Two speaker sockets need a home in the rear wall of a sealed guitar speaker box. Sizes in mm.

- The shell is 490 x 390 inside. A groove 7 wide and 7 deep runs round its four walls, from 8.1 to 15.1 in front of the rear rim, with room at the corners for a square tongue of 502 x 402.
- Inner face 15 in front of the rim; nothing may project behind the rim.
- Sockets: body 23.8 across, flange 51 across and 3 thick, on a gasket 1 thick when squeezed. Four M4 screws each, on a 29.2 square.
- Screws run into pronged nuts pressed in from inside: barrel 5.6 across, 8 long, flange 15.
- A driver passing through a centred 279 circle in the front wall must clear the socket bodies.
- Air pressure 0.8 kPa; cable tug 200 N.
- Airtight; 500 a year.

Flange and gasket together are 4 thick, so each socket gets a recess 5 deep and 52 across and ends 1 below the surface. In a 15 mm panel that leaves 10 of wood, enough for the nuts' 8 mm barrels. The 200 N tug is 50 N a screw, and the nuts' flanges take it against the inner face.

The sockets sit 60 apart and 155 above centre. Their 24 holes stay about 146 from the panel's centre at the nearest, outside the driver's 139.5 radius, and 8 of full-thickness wood remains between the recesses. The screw holes are 5.5, a press fit for the nuts.

Birch plywood carries the air load easily: a strip across the 390 height sees 0.75 x 0.0008 x 390² / 15² = 0.4 MPa. A tongue 6.8 thick and 6 long on all four edges gives an unbroken glue line. A router cuts seats, outline and tongue from the rear in one set-up.

CAD program (FreeCAD, mm):

```python
"""Back panel."""

import FreeCAD as App
import Part
from FreeCAD import Vector

WIDTH = 520
HEIGHT = 420
PLY = 15
INNER_W, INNER_H = WIDTH - 2 * PLY, HEIGHT - 2 * PLY  # the panel, from shoulder to shoulder
GROOVE_W, GROOVE_DEPTH = 7, 7
TONGUE_PLAY, GLUE_ROOM = 0.2, 1
TONGUE_T, TONGUE_L = GROOVE_W - TONGUE_PLAY, GROOVE_DEPTH - GLUE_ROOM
SOCKET_BOLT_D = 5.5
SOCKET_D, SOCKET_PITCH, SOCKET_RISE = 24, 60, 155
SCREW_SQUARE = 29.2
RECESS_D, RECESS_DEPTH = 52, 5
SOCKETS = [(s * SOCKET_PITCH / 2, SOCKET_RISE) for s in (-1, 1)]
FLANGE_HOLES = [(i * SCREW_SQUARE / 2, j * SCREW_SQUARE / 2) for i in (-1, 1) for j in (-1, 1)]
SOCKET_BOLTS = [(x + dx, y + dy) for x, y in SOCKETS for dx, dy in FLANGE_HOLES]


def centred_plate(width, height, thickness):
    return Part.makeBox(width, height, thickness, Vector(-width / 2, -height / 2, 0))


def wall_blank():
    """The panel before its holes and recesses, outer face up, with a tongue all round."""
    tongue = centred_plate(INNER_W + 2 * TONGUE_L, INNER_H + 2 * TONGUE_L, TONGUE_T)
    return centred_plate(INNER_W, INNER_H, PLY).fuse(tongue).removeSplitter()


cutters = []
for x, y in SOCKETS:
    cutters.append(Part.makeCylinder(SOCKET_D / 2, PLY + 2, Vector(x, y, -1)))
    cutters.append(Part.makeCylinder(RECESS_D / 2, RECESS_DEPTH + 1, Vector(x, y, PLY - RECESS_DEPTH)))
for x, y in SOCKET_BOLTS:
    cutters.append(Part.makeCylinder(SOCKET_BOLT_D / 2, PLY + 2, Vector(x, y, -1)))

back = wall_blank()
for cutter in cutters:
    back = back.cut(cutter)

result = back
Part.show(result)
```
